At the front end of a shoulder strut, a load sling has to hang and swing freely. The strut is a tube of 16 mm outside and 14 mm inside diameter, with a 3 mm cross hole 8 mm behind its end; the sling is 25 mm webbing, 1.2 mm thick, sewn round a 5 × 35 mm steel pin that lies across the strut 13 mm ahead of the tube's end. The pull is 100 N, doubled in brisk lifting, and turns from 70° or more below level to straight ahead along the strut as the wearer stoops; the part lies close to the shoulder, and we need 400 a year.

The webbing needs a bar held at both ends with an open space round it, so the tip is a fork. I mill it from 6061 and paint it.

The slot is 27 mm wide, 2 mm more than the webbing. Its floor lies 7 mm ahead of the tube, which leaves 3.5 mm behind the bar for one 1.2 mm layer to turn. The two 4 mm prongs are reamed 0.02 mm under the pin's size, so it presses in and the sling turns on smooth steel. At 200 N, each prong carries only 100 N.

Behind the fork, a 13.8 mm spigot enters the tube by 16 mm, and a 3 mm spring pin crosses both. A 9 mm bore lightens the spigot but stops 4 mm short of its root, where the bending is greatest.

The fork is 10 mm thick, thinner than the tube, and its front edges have 4 mm radii, because it lies near the shoulder. The webbing has only 1 mm to spare on each side, and would chafe on a slot with sharp edges when the load swings sideways. So the slot's edges and the outer edges of the prongs have 1 mm radii, above, below and round the prongs' front ends, where the sling leaves the slot in a stoop. The pin still has the full 4 mm of each prong to sit in.

The part in CadQuery (millimetres):

```python
"""Strut tip."""

import cadquery as cq

LEAD = 0.4
PRESS = 0.02
SPRING_PIN_D = 3
STRUT_D = 16
STRUT_WALL = 1
TIP_W, TIP_T, TIP_L, TIP_BAR, TIP_NECK, TIP_NOSE, TIP_ROOT = 35, 10, 13, 5, 7, 4, 2.5
TIP_SPIGOT_D, TIP_SPIGOT, TIP_BORE, TIP_PIN = STRUT_D - 2 * STRUT_WALL - 0.2, 16, 9, 8
TIP_EDGE = 1  # radius of the edges that the sling can rub on, and of the prongs' outer edges
NARROW = 25


def hole_along_x(d, reach, y):
    return cq.Workplane("YZ").center(y, 0).circle(d / 2).extrude(reach, both=True)


TIP_FRONT = TIP_L + TIP_T / 2


def tip_outline():
    """In plan: a fork for the sling's bar."""
    slot = NARROW / 2 + 1
    half = [
        (slot, -TIP_NECK),
        (slot, -TIP_FRONT),
        (TIP_W / 2, -TIP_FRONT),
        (TIP_W / 2, -TIP_NECK / 3),
        (STRUT_D / 2, 0),
    ]
    points = half + [(-x, y) for x, y in half[::-1]]
    return (
        cq.Sketch()
        .polygon(points + points[:1])
        .vertices("not(<Y or >Y)")
        .fillet(TIP_ROOT)
    )


tip = (
    cq.Workplane("XY", origin=(0, 0, -TIP_T / 2))
    .placeSketch(tip_outline())
    .extrude(TIP_T)
    .edges("|X")
    .edges("<Y")
    .fillet(TIP_NOSE)
    .edges("|Y")
    .fillet(TIP_EDGE)  # runs on round the slot's floor, the prongs' front ends and the shoulders
)
tip = tip.cut(hole_along_x(TIP_BAR - PRESS, TIP_W, -TIP_L))  # for the steel bar that the sling is sewn round

# hollow spigot
spigot = (
    cq.Workplane("XZ")
    .circle(TIP_SPIGOT_D / 2)
    .extrude(-TIP_SPIGOT)
    .faces(">Y")
    .edges()
    .chamfer(LEAD)
)
bore = cq.Workplane("XZ", origin=(0, TIP_PIN / 2, 0)).circle(TIP_BORE / 2).extrude(-TIP_SPIGOT)
tip = tip.union(spigot).cut(bore).cut(hole_along_x(SPRING_PIN_D, STRUT_D, TIP_PIN))

result = tip
```
